- Front panel of a flat electronics cabinet that stands behind a simulator seat. It closes the box and lets in cooling air.
- Datum: the panel's centre, x across, y up.
- Walls behind it: outer faces at x ±145 and y ±172.5. Their flanges carry M4 nuts at x ±136.5 with y -158.5, 0 and 158.5, and at x 0 with y ±158.5.
- Two fans of 76 mm bore, centred at x ±82, y 32.5, draw air in. They sit in a tray whose rim, x ±127 and y -60 to 107, ends 0.3 mm behind the panel. Air may enter only inside that rim.
- A finger guard of 248 x 124 mm lies directly behind the openings, centred at y 27.5. Its own holes leave 65 cm² free. The panel holds it on four M4 weld studs, at x ±100 with y -27.5 and 82.5.
- From the fans the air leaves between the fins of two heat sinks, which have 26 cm² for it, at 2 m/s.
- The cabinet runs on 230 V mains, so the panel is earthed: its back carries an M4 weld stud for the earth wire at x 0, y 125.
- Limit: 350 x 400 mm. The front should have nothing standing out.
- Knocks from feet and luggage. 600 a year.

A flat panel with many openings is a laser job. I use 3 mm DC01 and powder-coat it. The thickness stands up to knocks and takes flush screws: an M4 countersink is 2.2 mm deep and leaves 0.8 mm below it. Eight of them match the nuts in the walls.

The five studs are not in the program below. They are M4 x 10 and are welded to the bare back by capacitor discharge before coating. Their threads and the earth stud's flange must stay free of powder, or the earth wire makes no contact.

The panel is 300 x 355 mm, so it overhangs the walls by 5 mm all round and hides their edges. Its corners are rounded to 8 mm.

Air enters through a honeycomb of hexagons, 16.8 mm across flats on a 20 mm pitch, with 3.2 mm webs. They open about 116 cm², against 91 cm² for the two fan bores. The guard behind leaves only 65 cm², less than the bores, but 2.5 times what the heat sinks' fins leave. The air passes the guard at 0.8 m/s, which costs the fans little. The field ends at x ±122, inside the tray's rim, so hardly any air bypasses the fans. The outermost columns are cut to half cells there. Some cells of the honeycomb stay closed.

The part in CadQuery (millimetres):

```python
"""Cover."""

import math
import cadquery as cq

CLEAR = {2.5: 2.9, 3: 3.4, 4: 4.5, 5: 5.5, 6: 6.6, 8: 9.0}
CSK_HEAD = 2.24  # ISO 10642: head over thread
CAB_W = 300
CAB_L = 355
CAB_R = 8
PLATE_T = 3
RIM_X = 136.5
RIM_Y = 158.5
CELL_PITCH = 20
CELL_AF = 16.8
CELL_TOP = 62.5
CELLS = ["r r r", "rl ul rul rul", "ru - rul ru", "rul rul rul rul", "rul rul rul", "- rul - ru", "rul ul rul ru", "ul ru rl rul",
         "rl rul ul u", "- rul - r", "rul rul rul", "rul rul ul rul", "rul - rl ru", "rul rul rul rul", "ul ul ul"]
CELL_STEP = CELL_PITCH * math.cos(math.radians(30))
COVER_SCREWS = [(x, y) for x in (-RIM_X, 0, RIM_X) for y in (-RIM_Y, 0, RIM_Y) if x or y]


def vent_cells():
    """Each open cell's centre, and letters for the guard's holes behind it, which the panel doesn't use. A "-" in CELLS is a closed cell."""
    return [((k - len(CELLS) // 2) * CELL_STEP, CELL_TOP - CELL_PITCH * (row + (k + 1) % 2 / 2), cell)
            for k, column in enumerate(CELLS) for row, cell in enumerate(column.split()) if cell != "-"]


band = (len(CELLS) - 1) * CELL_STEP + 2
vents = (
    cq.Workplane("XY")
    .pushPoints([cell[:2] for cell in vent_cells()])
    .polygon(6, CELL_AF / math.cos(math.radians(30)))
    .extrude(PLATE_T)
    .intersect(cq.Workplane("XY").rect(band, CAB_L).extrude(PLATE_T))
)

cover = (
    cq.Workplane("XY")
    .rect(CAB_W, CAB_L)
    .extrude(PLATE_T)
    .edges("|Z")
    .fillet(CAB_R)
    .cut(vents)
    .faces(">Z")
    .workplane(origin=(0, 0, PLATE_T))
    .pushPoints(COVER_SCREWS)
    .cskHole(CLEAR[4], 4 * CSK_HEAD, 90)
)

result = cover
```
